A small brushed motor drives a servo's gear train through this pinion, at up to 25,000 rpm both ways and 1.1 mN m at stall. Heights count from the deck; the motor's bush ends 0.2 mm below it.

Requirements:
- Grip a 0.8 mm steel shaft that ends at 1.5 mm, knurled to 0.83 mm from 0.3 to 1.4 mm
- Drive a nylon wheel at 4.67:1: 42 teeth, module 0.2, 20 degrees, profile shift -0.8, tip 8.58 mm, axis 5.1 mm away, from 0.15 to 0.85 mm high
- Stay below another wheel that passes overhead at 2.2 mm
- Never rub on the bush
- Keep running in damp air, in which nylon swells
- 500,000 a year

42 / 4.67 gives nine teeth. The overhead wheel limits the length, so the pinion is 2 mm long and passes 0.2 mm under it.

It is moulded in PA6 and pressed onto the knurl. The 0.78 mm bore is blind and 1.5 mm deep. Pressed home, the 0.5 mm cap stops on the shaft's end, which sets the height and keeps the pinion 0.2 mm off the bush without a gauge. A 0.1 mm chamfer leads the shaft in. A single gate in the middle of the cap keeps weld lines out of the stretched hub.

The mating wheel is nylon too, so both swell toward each other. I cut the tooth gaps wide and deep, with a profile shift of 0.6, a 2.38 mm tip and a root of about 1.44 mm. That still leaves (1.44 - 0.78) / 2 = 0.33 mm of wall round the bore. Running in very damp air remains to be tested.

CAD program (FreeCAD, mm):

```python
"""Motor pinion."""

import FreeCAD as App
import Part
from FreeCAD import Vector
from math import acos, cos, pi, radians, sin, tan

END_PLAY = 0.15
BORE_CHAMFER = 0.1
MOTOR_PINION = (0.2, 9, 0.6, 2.38, 1.62)
PRESSURE_ANGLE, BACKLASH = 20, 0.02  # the play of the bores adds 0.04 to the backlash
FACE_1 = 0.7
FACE_2 = 0.95
WHEEL_GAP = 0.2
GEAR_1_Z = END_PLAY
GEAR_2_Z = GEAR_1_Z + FACE_1 + WHEEL_GAP
GEAR_3_Z = GEAR_2_Z + FACE_2 + WHEEL_GAP
PINION_FACE, PINION_CAP = GEAR_3_Z - WHEEL_GAP, 0.5  # the motor's pinion starts level with the deck
PINION_BORE_D = 0.78


def polar(r, angle):
    return Vector(r * cos(angle), r * sin(angle), 0)


def spline(points):
    curve = Part.BSplineCurve()
    curve.interpolate(points)
    return curve.toShape()


def tooth_outline(gear):
    """Involute teeth, radial below the base circle, with one tangent arc for each root; the first tooth points along +x."""
    module, teeth, shift, tip_d, foot_d = gear
    alpha, pitch_r, tip_r, foot_r = radians(PRESSURE_ANGLE), module * teeth / 2, tip_d / 2, foot_d / 2
    base_r = pitch_r * cos(alpha)
    thick = module * (pi / 2 + 2 * shift * tan(alpha)) - BACKLASH / 2
    radii = [foot_r + (tip_r - foot_r) * (k / 6) ** 1.5 for k in range(7)]
    rolls = [acos(min(base_r / r, 1)) for r in radii]
    flank = [(r, thick / (2 * pitch_r) + tan(alpha) - alpha - tan(a) + a) for r, a in zip(radii, rolls)]
    step, foot, tip = 2 * pi / teeth, flank[0][1], flank[-1][1]
    gap = step / 2 - foot
    root_r = foot_r * (cos(gap) - sin(gap) * tan((pi / 2 - gap - rolls[0]) / 2))
    edges = []
    for at in (k * step for k in range(teeth)):
        edges += [
            spline([polar(r, at - half) for r, half in flank]),
            Part.LineSegment(polar(tip_r, at - tip), polar(tip_r, at + tip)).toShape(),
            spline([polar(r, at + half) for r, half in flank[::-1]]),
            Part.Arc(polar(foot_r, at + foot), polar(root_r, at + step / 2), polar(foot_r, at + step - foot)).toShape(),
        ]
    return Part.Face(Part.Wire(edges))


def lead_in(d, size=BORE_CHAMFER):
    """The chamfer at the mouth of a bore that rises from z = 0."""
    return Part.makeCone(d / 2 + size, d / 2 - size, 2 * size)


def make_motor_pinion():
    """Its bore is blind: pressed home, the cap stops on the shaft's end and the pinion stands clear of the bush."""
    pinion = tooth_outline(MOTOR_PINION).extrude(Vector(0, 0, PINION_FACE))
    pinion = pinion.cut(Part.makeCylinder(PINION_BORE_D / 2, PINION_FACE - PINION_CAP))
    return pinion.cut(lead_in(PINION_BORE_D))


result = make_motor_pinion()
Part.show(result)
```
